Users must be able to tell one gripper size from another after years on a machine, so each of the 300 built a year carries a plate for its type marking. It goes on the flat, anodised top of the housing, in the space between the front edge and two round shaft heads that begin 35 mm behind it; this face lies 7 mm below the housing's highest point. The plate meets grease and wiping, carries no load, must need no holes in the housing, and sees -5 to 60 °C.

With no holes allowed, the plate is held by adhesive. That asks for a thin, flat piece with enough area and no corners that a cloth can lift. I make it 39 x 16 mm with fully round ends. It fits easily in the 35 mm in front of the shaft heads.

Aluminium 5052-H32, 0.5 mm thick, lies flat and expands with the aluminium housing, so heat doesn't strain the bond. It also stays far below the housing's highest point.

At 300 a year a punching tool isn't worth having, so the blanks are laser cut. Black anodising gives a surface that stands up to grease and wiping and on which a light marking shows up well. The plate is left blank here; the marking is added for each type.

CAD program (CadQuery, mm):

```python
"""Name plate."""

import cadquery as cq

LABEL_W = 39
LABEL_H = 16
LABEL_T = 0.5

result = cq.Workplane("XY").slot2D(LABEL_W, LABEL_H).extrude(LABEL_T)
```
